Inside a vacuum oven, a line joins the pump valve in the control bay to the vessel's outlet. Positions are x from the cabinet's left side, y back from its front, z above the bench.

What it must do:
- Start in the valve's compression elbow, for 12 mm tube: axis x 102.8, z 296.7, tube end at y 46, opening rearward.
- End in a compression union for 12 mm tube: x 553, z 412.5, tube end at y 478, also opening rearward. Each socket takes 15 mm of tube.
- Keep a clear bore of 10 throughout.
- Pass behind the insulation, which ends at y 447, and stay in front of the rear cover's fold at y 539.
- Cross a partition at x 135 by a notch 20 high, open to the rear, that begins at y 516 with its middle at z 305.
- Go in from behind, with the valve and vessel already fitted.
- Hold vacuum against solvent vapours; be removable.

Quantity: 300 a year.

Both fittings open to the rear, so a U-shaped tube can be pushed into both at once from behind, and drawn out the same way. One piece with two bends has no joint between its ends that could leak.

The tube is annealed 316L, 12 × 1, which gives the 10 mm bore and suits the fittings' ferrules. From the valve it runs 483 back, 465 across, rising by 14°, and 51 forward to the union, measured to the corners of its centre line.

The crossing lies at y 529. Its outside is then at 535, 4 mm clear of the cover's fold. The bends have a centre-line radius of 24, twice the tube's diameter. On the short leg that leaves 27 straight: 15 for the socket and 12 free, so that the ferrule grips round tube and not the start of a bend.

The part in FreeCAD (millimetres):

```python
"""Pump loop, drawn flat. Its origin is the corner of its centre line behind the valve; x runs along the crossing to the union, y back.

In the cabinet that corner lies at x 102.8, y 529, z 296.7, and the crossing rises by 14.4 degrees to the right."""

import FreeCAD as App
import Part
from FreeCAD import Vector
from math import cos, dist, radians, sin

SOCKET, UNION_L = 15, 46  # how deep a tube sits in its fitting
HEIGHT = 665
FOOT_H = 30
SHEET = 1
FLOOR = FOOT_H
MID_Z = FLOOR + HEIGHT / 2
COLUMN_X = 69
VACUUM_Z = 345
CHAMBER_X = 493
CHAMBER_D = 368
WALL = 3
VESSEL_END = CHAMBER_D + WALL
INSULATION = 76
SLAB_END = VESSEL_END + INSULATION
PUMP_STUB = (60, 50)
LINE_D = 12
TUBE_WALL = 1
TUBE_R = 24
CROWN_Y = 529
UNION_Y = SLAB_END  # their nuts keep the rear slab in
VALVE_L = 62
FLOW_Z = -24
VALVE_SLANT = 55  # the valves' left ends are raised, so that their elbows have room in the bay
SLANT_X, SLANT_Z = cos(radians(VALVE_SLANT)), -sin(radians(VALVE_SLANT))
ELBOW_X = 28
ELBOW_LEG = 36
LINE_X = VALVE_L / 2 + ELBOW_X
LINE_Y = SHEET - FLOW_Z + ELBOW_LEG - SOCKET  # where the tubes end in the valves' elbows
LOOP_START = (COLUMN_X + LINE_X * SLANT_X, VACUUM_Z + LINE_X * SLANT_Z)
LOOP_END = (CHAMBER_X + PUMP_STUB[0], MID_Z + PUMP_STUB[1])


def loop_legs():
    """From the control bay back to the crown, across, and forward to the union."""
    return CROWN_Y - LINE_Y, dist(LOOP_START, LOOP_END), CROWN_Y - (UNION_Y + UNION_L - SOCKET)


d = LINE_D

near, across, far = loop_legs()
r = TUBE_R
k = r * (1 - cos(radians(45)))  # inset of each bend's midpoint from its corner
path = Part.Wire([
    Part.LineSegment(Vector(0, -near, 0), Vector(0, -r, 0)).toShape(),
    Part.Arc(Vector(0, -r, 0), Vector(k, -k, 0), Vector(r, 0, 0)).toShape(),
    Part.LineSegment(Vector(r, 0, 0), Vector(across - r, 0, 0)).toShape(),
    Part.Arc(Vector(across - r, 0, 0), Vector(across - k, -k, 0), Vector(across, -r, 0)).toShape(),
    Part.LineSegment(Vector(across, -r, 0), Vector(across, -far, 0)).toShape(),
])


def rod(diameter):
    """A solid round rod along the path."""
    circle = Part.Circle(Vector(0, -near, 0), Vector(0, 1, 0), diameter / 2)
    return path.makePipeShell([Part.Wire(circle.toShape())], True, False)


result = rod(d).cut(rod(d - 2 * TUBE_WALL))
Part.show(result)
```
